Closes the rear of a sealed motor, carries its rear bearing and gives the position encoder a base. Datum: the joint with the housing, z rearward; angles counter-clockwise from +x, seen from behind.

Housing: bore 171 mm, four M6 at (±57.5, ±78), a 3 mm dowel standing out 3.5 mm, 90 below the axis. Bearing: 30 x 62 x 16, from z −14 to 2. It must slide about 0.3 mm as the motor warms, without its outer ring creeping round, against a wave spring that needs 3 mm behind it. The radial load is about 400 N. The shaft's 20 mm tail passes through. The encoder's cover has an 88 mm bore and lands at z 11, with four M4 screws at radius 53.5, at 15, 105, 195 and 285°. The encoder's arm takes two M3 screws at radius 34, at −30 and 150°. Spray outside; 3,000 needed yearly.

Two spigots and a bearing seat on one axis, with bosses between them, suit a die-casting in A380 that is turned from both sides. The disc is 190 mm across with walls of about 4 mm, and ribs inside tie the hub to the rim.

The bearing seat is 62.02 mm, so the ring slides. A groove 1.7 mm deep at the middle of the ring takes a 2 mm O-ring, whose squeeze stops creep but still lets the ring move. The floor lies at z 5, which leaves the spring its 3 mm.

The spigots are 0.12 mm under their bores, and each has an O-ring groove, so both joints close metal on metal. The screw lugs are 10.5 mm high. That keeps them below the encoder's pad at 11 mm, and the lathe tool can face the pad without hitting them. The outside is painted.

CAD program (build123d, mm):

```python
"""Rear shield."""

from functools import cache
from math import cos, radians, sin, tan
from build123d import *

STOCK = 0.6                      # on cast faces that are machined
DRAFT = 2
GLAND_DEPTH = 1.5
GLAND_W = 2.8
SPIGOT_PLAY, LEAD_IN = 0.12, 0.7
PITCH = {2.5: 0.45, 3: 0.5, 4: 0.7, 5: 0.8, 6: 1, 8: 1.25, 10: 1.5}
TAP_DRILL = {2.5: 2.05, 3: 2.5, 4: 3.3, 5: 4.2, 6: 5, 8: 6.8, 10: 8.5}
CLEARANCE = {2.5: 2.9, 3: 3.4, 4: 4.5, 5: 5.5, 6: 6.6}
DRILL_POINT = 140
TIE = (57.5, 78)                                  # the screws into the housing
TIE_M = 6
RIB_T, RIB_H = 3, 6                               # the ribs inside
SPIGOT_L, SPIGOT_WALL, GLAND_FROM = 8, 5, 2.2
DOWEL_R = 90
DOWEL_OUT = 3.5
DOWEL_HOLE_D = 3.4
HOUSING_END_AT = 355
REAR_BORE = 171
REAR_BEARING, REAR_BEARING_AT = (30, 62, 16), 341          # 6206-2RS, floating
SPRING_GAP = 3
SHIELD_R, SHIELD_T, SHIELD_WALL, SHIELD_LUG_R, SHIELD_LUG_H = 95, 6.5, 4, 9.5, 10.5     # the lugs stay under the pad, so that the lathe's tool passes over them
SHIELD_BLEND_R = 5                                         # from the rim into each lug
SHIELD_HUB_R, SHIELD_HUB_L, SHIELD_BORE = 37.5, 15, 34
SHIELD_FLOOR = REAR_BEARING_AT + REAR_BEARING[2] + SPRING_GAP - HOUSING_END_AT
SHIELD_PAD_R, SHIELD_PAD_H, SHIELD_MOAT = 48.5, 11, 5.8    # the pad is cored from inside up to this height
CREEP_GLAND_DEPTH = 1.7
FEEDBACK_TURN = -30                                        # turns the screw holes for the encoder's cover and arm, clockwise seen from behind
BELL_BORE = 88
COVER_M, COVER_DEPTH = 4, 9
BELL_SCREW_R = 53.5
BELL_LUG_R = 5.5
ARM_SLOT_R = 34
ARM_M = 3
ARM_DEPTH = 6.5


def polar(r, angle):
    return r * cos(radians(angle)), r * sin(radians(angle))


def ring_of(r, count, start=0):
    return [polar(r, start + 360 * k / count) for k in range(count)]


def corners(x, y):
    return [(x, y), (-x, y), (-x, -y), (x, -y)]


def lean(depth, draft=DRAFT):
    return depth * tan(radians(draft))


REAR_TIES = corners(*TIE)
DOWEL_PLACE = (0, -DOWEL_R)
SHIELD_BELL_HOLES, SHIELD_ARM_HOLES = ring_of(BELL_SCREW_R, 4, 45 + FEEDBACK_TURN), ring_of(ARM_SLOT_R, 2, FEEDBACK_TURN)


def outline(points, plane=Plane.XY):
    """A face through points (u, v), or (u, v, radius) at a rounded corner."""
    with BuildSketch(plane) as sketch:
        Polygon(*[p[:2] for p in points], align=None)
        for u, v, *radius in points:
            if radius:
                fillet(sketch.vertices().sort_by_distance((u, v, 0))[0], radius[0])
    return sketch.sketch


def turned(points):
    """The solid of revolution about Z of a half section (r, z)."""
    with BuildPart() as body:
        revolve(outline(points, Plane.XZ), Axis.Z)
    return body.part


def sleeve(bore, outside, z0, z1):
    return turned([(bore / 2, z0), (outside / 2, z0), (outside / 2, z1), (bore / 2, z1)])


def point_of(d):
    return d / 2 / tan(radians(DRILL_POINT / 2))


def drill_depth(m, depth):
    return round(depth + 2 * PITCH[m], 1)


@cache
def drilled(d, depth):
    """A blind hole, from z = 0 downward."""
    return turned([(0, 0), (d / 2, 0), (d / 2, -depth), (0, -depth - point_of(d))])


@cache
def tapped(m, depth):
    """A blind tapped hole, from z = 0 downward."""
    core, deep = TAP_DRILL[m], drill_depth(m, depth)
    return turned([(0, 0), (m / 2, 0), (m / 2, -depth), (core / 2, -depth), (core / 2, -deep), (0, -deep - point_of(core))])


def cored(m, depth):
    """What a core pin leaves for a tapped hole, from z = 0 downward."""
    r = TAP_DRILL[m] / 2 - 0.15
    return turned([(0, 0), (r, 0), (r - lean(depth), -depth, 0.5), (0, -depth)])


def facing(origin, normal):
    return Plane(origin=origin, z_dir=normal).location


def spigot(d, root, way):
    """Half section of a spigot for a bore d, from its tip to its root, with lead-in and O-ring groove."""
    r, floor = (d - SPIGOT_PLAY) / 2, d / 2 - GLAND_DEPTH
    steps = [(r - LEAD_IN, SPIGOT_L), (r, SPIGOT_L - LEAD_IN), (r, GLAND_FROM + GLAND_W), (floor, GLAND_FROM + GLAND_W), (floor, GLAND_FROM), (r, GLAND_FROM), (r, 0)]
    return [(radius, root + way * z) for radius, z in steps]


SHIELD_WAIST = SHIELD_FLOOR + 2         # the two cores of its bore meet here


@cache
def shield_casting():
    inside, pad, seat_r = SHIELD_T - SHIELD_WALL, SHIELD_PAD_H + STOCK, REAR_BEARING[1] / 2 - STOCK
    spigot_r, bell_r, tip, hub_end = REAR_BORE / 2 + STOCK, BELL_BORE / 2 + STOCK, -SPIGOT_L - STOCK, -SHIELD_HUB_L - STOCK
    bore_r, bell_tip = SHIELD_BORE / 2, pad + SPIGOT_L
    with BuildPart() as shield:
        with BuildSketch(Plane.XY.offset(-STOCK)) as rim:
            Circle(SHIELD_R)
            with Locations(REAR_TIES):
                Circle(SHIELD_LUG_R)
            fillet([v for v in rim.vertices() if abs(Vector(v).length - SHIELD_R) < 0.01 and abs(v.Y) > 1], SHIELD_BLEND_R)
        extrude(amount=SHIELD_T + STOCK, taper=DRAFT)
        Cylinder(spigot_r, 3 * SHIELD_T, mode=Mode.SUBTRACT)
        add(turned([(spigot_r + 2, -STOCK), (spigot_r + 2, SHIELD_T), (SHIELD_PAD_R + 0.2, SHIELD_T, 1), (SHIELD_PAD_R, pad), (bell_r + lean(SPIGOT_L), pad), (bell_r, bell_tip),
                    (bell_r - SPIGOT_WALL, bell_tip), (bell_r - SPIGOT_WALL - 0.5, SHIELD_PAD_H, 0.8), (bore_r + 0.1, SHIELD_PAD_H), (bore_r, SHIELD_WAIST), (bore_r + 0.1, SHIELD_FLOOR - STOCK),
                    (seat_r - 0.35, SHIELD_FLOOR - STOCK), (seat_r + 0.35, hub_end), (SHIELD_HUB_R, hub_end), (SHIELD_HUB_R + 0.8, SHIELD_MOAT, 1.5),
                    (SHIELD_PAD_R - SHIELD_WALL, SHIELD_MOAT, 1.5), (SHIELD_PAD_R - SHIELD_WALL + 1.5, inside, 1), (spigot_r - SPIGOT_WALL - 1.1, inside, 2), (spigot_r - SPIGOT_WALL - 0.5, tip), (spigot_r, tip), (spigot_r + lean(SPIGOT_L), -STOCK)]))
        with Locations([(x, y, SHIELD_T) for x, y in REAR_TIES]):
            add(turned([(0, 0), (SHIELD_LUG_R - lean(SHIELD_T + STOCK), 0), (SHIELD_LUG_R - 0.5, SHIELD_LUG_H - SHIELD_T, 1), (0, SHIELD_LUG_H - SHIELD_T)]))
        with Locations([(x, y, -STOCK) for x, y in REAR_TIES]):
            Cone(CLEARANCE[TIE_M] / 2 - 0.7, CLEARANCE[TIE_M] / 2 - 0.2, SHIELD_LUG_H + STOCK, align=(Align.CENTER, Align.CENTER, Align.MIN), mode=Mode.SUBTRACT)
        # Bosses for the encoder housing, and ribs
        with Locations(SHIELD_BELL_HOLES):
            add(turned([(0, -2.5), (4, -2.5), (4.4, inside + 1), (BELL_LUG_R + 0.3, inside + 1), (BELL_LUG_R, pad), (0, pad)]))
        with Locations([(x, y, pad) for x, y in SHIELD_BELL_HOLES]):
            add(cored(COVER_M, COVER_DEPTH - 1), mode=Mode.SUBTRACT)
        with BuildSketch(Plane.XY.offset(SHIELD_MOAT + 0.2)):
            with PolarLocations((SHIELD_HUB_R + spigot_r - SPIGOT_WALL) / 2, 8, 7.5 + FEEDBACK_TURN + 15):
                Rectangle(spigot_r - SPIGOT_WALL - SHIELD_HUB_R + 3, RIB_T + 0.8)
        extrude(amount=-RIB_H - SHIELD_MOAT + 0.3, taper=DRAFT)
    return shield.part


SHIELD_FRONT = [(REAR_BORE / 2 - SPIGOT_WALL - 2, -SPIGOT_L), *spigot(REAR_BORE, 0, -1), (SHIELD_R + 13, 0)]
SHIELD_BACK = [(BELL_BORE / 2 - SPIGOT_WALL - 1, SHIELD_PAD_H + SPIGOT_L), *spigot(BELL_BORE, SHIELD_PAD_H, 1), (BELL_SCREW_R + BELL_LUG_R + 2, SHIELD_PAD_H)]
REAR_SEAT_R = REAR_BEARING[1] / 2 + 0.01          # G6: the outer ring slides
REAR_SEAT = [(REAR_SEAT_R + LEAD_IN, -SHIELD_HUB_L), (REAR_SEAT_R, -SHIELD_HUB_L + LEAD_IN), (REAR_SEAT_R, SHIELD_FLOOR), (SHIELD_BORE / 2 - 1, SHIELD_FLOOR)]
CREEP_RING_AT = REAR_BEARING_AT + REAR_BEARING[2] / 2
CREEP_GLAND = (REAR_BEARING[1] / 2 + CREEP_GLAND_DEPTH, *(CREEP_RING_AT - HOUSING_END_AT + way * GLAND_W / 2 for way in (-1, 1)))      # floor, from, to

with BuildPart() as shield:
    add(shield_casting())
    add(turned([*SHIELD_FRONT, (SHIELD_FRONT[-1][0], -20), (SHIELD_FRONT[0][0], -20)]), mode=Mode.SUBTRACT)
    add(turned([*SHIELD_BACK, (SHIELD_BACK[-1][0], 20), (SHIELD_BACK[0][0], 20)]), mode=Mode.SUBTRACT)
    add(turned([(0, -20), (SHIELD_HUB_R + 2, -20), (SHIELD_HUB_R + 2, -SHIELD_HUB_L), *REAR_SEAT, (0, SHIELD_FLOOR)]), mode=Mode.SUBTRACT)
    add(sleeve(0, 2 * CREEP_GLAND[0], *CREEP_GLAND[1:]), mode=Mode.SUBTRACT)
    with Locations(REAR_TIES):
        Hole(CLEARANCE[TIE_M] / 2)
    with Locations([(x, y, SHIELD_PAD_H) for x, y in SHIELD_BELL_HOLES]):
        add(tapped(COVER_M, COVER_DEPTH), mode=Mode.SUBTRACT)
    with Locations([(x, y, SHIELD_PAD_H) for x, y in SHIELD_ARM_HOLES]):
        add(tapped(ARM_M, ARM_DEPTH), mode=Mode.SUBTRACT)
    with Locations(facing((*DOWEL_PLACE, 0), (0, 0, -1))):
        add(drilled(DOWEL_HOLE_D, DOWEL_OUT + 0.5), mode=Mode.SUBTRACT)

result = shield.part
```
